This part carries 200 A from a cable lug to the contact jaw of one switch pole. There are three in each switch, so 9,000 a year.

Datum: x from the blade's plane, y up from the rotor's axis; the part lies flat on a moulded deck.
- Jaw: four 4 mm rivets at x ±10, y 68 and 81.
- Lug: M6 bolt at (-33.5, 54). The lug is 25 wide. A key under it, 3 wide and 2.5 deep, runs across its full width from y 79.5 to 82.5.
- Deck: a 4.2 mm screw at (-27, 87.6). Moulded kerbs stand at x -46.25 and 16.25, and a wall at y 93.

The fitter tightens the cable with 31 N m about an axis square to the deck. The lug passes this on through its key, and the kerbs must take it, not the small screw. The box is sealed, but the joints must stay good for decades without attention.

Current and torque both pass through this flat piece. It is copper, 3 mm thick, blanked in a small die that 9,000 a year pays for, and silver plated so that the bolted and riveted faces don't oxidise.

A slot open to the left takes the lug's key with 0.2 mm of play on each side. It also narrows the current's path. Beside its end about 32 mm of width remain: 96 mm², or 2.1 A/mm² at 200 A.

The strap is 62 wide and fits between the kerbs with 0.25 mm on each side. When the cable screw is tightened, the strap's upper right edge and lower left edge press on the kerbs, about 45 mm apart in height. That makes some 700 N on each. At the deck screw the strap moves about 0.21 mm sideways before both kerbs bear. A 4.5 mm hole would give the screw only 0.15 mm of play, so it would touch first and take some 780 N in place of the upper kerb, which the brief forbids. The hole is therefore 5.2 mm, which gives 0.5 mm of play and still leaves the screw's 8 mm head a seat. That the kerbs then take the torque is to be tested.

The lower right corner is cut off at a slant, since no current needs it.

The part in CadQuery (millimetres):

```python
"""Line strap. A slot takes the lug's key."""

import cadquery as cq

BASE_TOP = 97
STRAP_T = 3
STRAP_L = -46
STRAP_R = 16
LINE_FIX = (-27, 87.6)
LUG_L = 21
LUG_TANG = 15
LUG_KEY = (3, 2.5)
KEY_PLAY = 0.2
LINE_LUG = (-33.5, 54)
LUG_END = LUG_TANG / 2 + LUG_L
LINE_JAW_Y = 74.5
RIVETS = (20, 13)
RIVET_HOLE = 4.2

y0, y1, key = LINE_LUG[1] - LUG_TANG / 2, BASE_TOP - 4.5, LINE_LUG[1] + LUG_END
a, b = key - LUG_KEY[0] - KEY_PLAY, key + KEY_PLAY
strap = (
    cq.Workplane("XY")
    .polyline([(STRAP_L, y0), (-16, y0), (STRAP_R, 60), (STRAP_R, y1), (-33, y1), (-33, b), (-19, b), (-19, a), (STRAP_L, a)])
    .close()
    .extrude(STRAP_T)
    .edges("|Z")
    .fillet(1.5)
)
strap = (
    strap.faces(">Z")
    .workplane(origin=(0, LINE_JAW_Y, STRAP_T))
    .rarray(*RIVETS, 2, 2)
    .hole(RIVET_HOLE)
)
for at, d in ((LINE_LUG, 6.6), (LINE_FIX, 5.2)):  # the deck screw has play, so that the kerbs bear first
    strap = strap.faces(">Z").workplane(origin=(*at, STRAP_T)).hole(d)

result = strap
```
